Moving half of a lifting column that carries a table with two robot arms. It slides over a fixed post of 150 × 92 mm, whose corners have 16 mm chamfers.

Heights count from the base plate. The table's underside travels from 573 to 873 mm. The post's slide pads stay at 340 and 535 mm. They are 26 mm across and run in the planes x = ±81 (at y = 0) and y = ±52 (at x = ±46). The table bolts on with four M8 on 152 × 94 mm.

Outside, the column passes a fixed cover with an opening of 175 × 117 mm, which is recessed round the column's ribs and stays at least 2.5 mm clear of them. The arms' overhang, 230 N m, presses single pads at x = ±81 with up to 1.4 kN.

Each pad is set from outside with a 4 mm key after the column is on, and no opening may show above the cover, whose top is 446 mm up. 100 a year.

A long constant section with flat running faces suits an aluminium extrusion, sawn to 566 mm. At the lowest position that leaves 7 mm over the base plate. At the highest, the column still covers the lower pads by 20 mm.

The section is 170 × 112 mm with 4 mm walls, so its inner faces lie at x = ±81 and y = ±52. The corners are filled by 20 mm slants inside. They take the M8 threads and shorten the free span of the end walls to 64 mm. A groove 0.5 mm deep runs down the outside of each end wall in the middle and leaves 3.5 mm there. With 1.4 kN in the middle of that span, and a key hole there, bending gives about 90 MPa, against a yield strength of 170 MPa for 6063-T6.

Six 6 mm key holes lie 33 mm above the lower end. They pass the upper pads as the column is lowered on and meet the lower pads at full height. In use they stay below the cover's top.

Two low ribs run along each side. The column is anodised.

The part in CadQuery (millimetres):

```python
"""Outer column. Z = 0 is its lower end, which travels from 7 to 307 over the base plate. TABLE_Z and BASE_TOP count from the floor."""

import cadquery as cq

TABLE_Z = 766
COLUMN, COLUMN_WALL, COLUMN_L, COLUMN_PORTS = (170, 112), 4, 566, (152, 94)
COLUMN_RIBS = (38, 26)  # from the middle of the long and the short side
PAD_SPREAD = 46
PAD_LEVELS = (340, 535)
COLUMN_KEY_HOLE = 6
LIFT = (-50, 250)
CASTOR_H = 128
BASE_T = 15
BASE_TOP = CASTOR_H + BASE_T
PITCH = {8: 1.25}  # ISO metric coarse


def tapped(body, d, thread):
    """A blind thread, drilled three pitches deeper."""
    for diameter, depth in ((d, thread), (d - PITCH[d], thread + 3 * PITCH[d])):
        body = (
            body.faces(">Z")
            .workplane(origin=(0, 0, COLUMN_L))
            .rarray(*COLUMN_PORTS, 2, 2)
            .hole(diameter, depth)
        )
    return body


def quartered(quarter):
    """A doubly symmetric outline from its corners in the first quadrant."""
    half = quarter + [(-x, y) for x, y in reversed(quarter)]
    return half + [(-x, -y) for x, y in half]


def column_outlines():
    x, y, (along, across) = COLUMN[0] / 2, COLUMN[1] / 2, COLUMN_RIBS
    seam = [(x - 0.5, 0.5), (x, 1)]
    outer = [*seam, (x, across - 4), (x + 2, across - 3), (x + 2, across + 3), (x, across + 4), (x, y - 4), (x - 4, y),
             (along + 4, y), (along + 3, y + 2), (along - 3, y + 2), (along - 4, y)]
    x, y = x - COLUMN_WALL, y - COLUMN_WALL
    return quartered(outer), quartered([(x, y - 20), (x - 20, y)])


def column_holes():
    """The key holes stay below the cover's top. They pass the upper pads as the column goes on, and meet the lower ones at the top of the stroke."""
    z = BASE_TOP + PAD_LEVELS[0] - (TABLE_Z + LIFT[1] - COLUMN_L)
    short_sides = (
        cq.Workplane("YZ")
        .pushPoints([(0, z)])
        .circle(COLUMN_KEY_HOLE / 2)
        .extrude(COLUMN[0], both=True)
    )
    long_sides = (
        cq.Workplane("XZ")
        .pushPoints([(-PAD_SPREAD, z), (PAD_SPREAD, z)])
        .circle(COLUMN_KEY_HOLE / 2)
        .extrude(COLUMN[1], both=True)
    )
    return short_sides, long_sides


outer, inner = column_outlines()
column = (
    cq.Workplane("XY")
    .polyline(outer).close()
    .polyline(inner).close()
    .extrude(COLUMN_L)
)
column = tapped(column, 8, 21)
for holes in column_holes():
    column = column.cut(holes)

result = column
```
